- Casing for the right side of the drive space under a pod port; it also locates the removable front cover.
- Datum: the port's middle, and the front face and lower edge of its upright plate.
- Plate: ends 246 mm to the right. A circuit board on it reaches 200. The next port is 13 away, so fixings can be reached only from inside, with the cover off.
- Shelf: underside 682 up.
- Cover: its side wall stands 187 to the right and ends 114 forward. It rests on a floor sheet and hooks over two 6 mm pins, which start 191 to the right, 100 forward, 157 and 610 up.
- Lock: a cam 14 wide and 2 thick swings up from hanging and comes to rest 215 up, where it enters the cheek 92 to 95 forward.
- Visible, wiped with isopropanol in a cleanroom. 50 a year.

The cover stands on the floor sheet, so the cheek only has to keep it in place and look clean. It is 304 stainless sheet, 2 mm thick, cut by laser and folded three times. At 50 a year that needs no press tool, and bare stainless has no coating to wear off under wiping.

The side is 114 mm deep and the front 55 wide. The rear edge turns inward by 28 mm against the plate. Two M4 screws there are reached from inside, and the flange stays 18 mm clear of the circuit board.

The front edge turns back by 28 mm and faces the cover's side wall across a 4 mm gap. Its two 6 mm holes for the pins are cut with the outline, in one run of the laser, because the cover's hooks must meet both. A slot of 13 × 45.5 mm in the same flange is the lock's keeper; it is tall because the cam comes up from below. The sheet is 681 mm high and ends 1 mm under the shelf.

The part in CadQuery (millimetres):

```python
"""Right lower cheek.

x = 0 is the port's middle. y points to the back, from 2 in front of the plate's front face; z = 0 lies 30 under the plate's lower edge.
"""

import cadquery as cq

STOUT = 2  # sheet that carries load
CLEARANCE = {3: 3.4, 4: 4.5, 5: 5.5, 6: 6.6, 8: 9, 10: 11}
PORT_WIDTH = 492
PORT_Z = (30, 1420)
PORT_Y = (2, 16)
SHELF_Z = (712, 830)
LOWER_FRONT, LOWER_CHEEK, COVER_PINS_Z = -112, 55, (187, 640)

PORT_HALF = PORT_WIDTH / 2
LOWER_INNER = PORT_HALF - LOWER_CHEEK
COVER_PIN_Y = LOWER_FRONT + 14
COVER_LOCK_Z = 245

slotted = True

width, depth, height = LOWER_CHEEK, PORT_Y[0] - LOWER_FRONT, SHELF_Z[0] - 1 - PORT_Z[0]

# Folded sheet, with an inside radius of one thickness at each bend
cheek = (
    cq.Workplane("XY", origin=(LOWER_INNER, LOWER_FRONT, PORT_Z[0]))
    .box(width, depth, height, centered=False)
    .edges("|Z")
    .fillet(2 * STOUT)
    .faces("<Z or >Z")
    .shell(-STOUT)
)
opening = cq.Workplane("XY").box(width - 28 + 1, depth - 28 + 1, height + 2, centered=False)
cheek = cheek.cut(opening.translate((LOWER_INNER - 1, LOWER_FRONT + 28, PORT_Z[0] - 1)))

pin_holes = (
    cq.Workplane("YZ", origin=(LOWER_INNER, 0, 0))
    .pushPoints([(COVER_PIN_Y, z) for z in COVER_PINS_Z])
    .circle(6 / 2)
    .extrude(STOUT)
)
cheek = cheek.cut(pin_holes)

# Reached from inside, once the lower cover is off.
screw_holes = (
    cq.Workplane("XZ", origin=(0, PORT_Y[0], 0))
    .pushPoints([(PORT_HALF - 16, z) for z in (130, 610)])
    .circle(CLEARANCE[4] / 2)
    .extrude(STOUT)
)
cheek = cheek.cut(screw_holes)

if slotted:
    lock_slot = (
        cq.Workplane("XY")
        .box(STOUT, 10 + 3, 38 + 7.5, centered=False)
        .edges("|X")
        .fillet(1)
        .translate((LOWER_INNER, COVER_PIN_Y - 3, COVER_LOCK_Z - 38))
    )
    cheek = cheek.cut(lock_slot)  # the keeper of the lock's cam

result = cheek
```
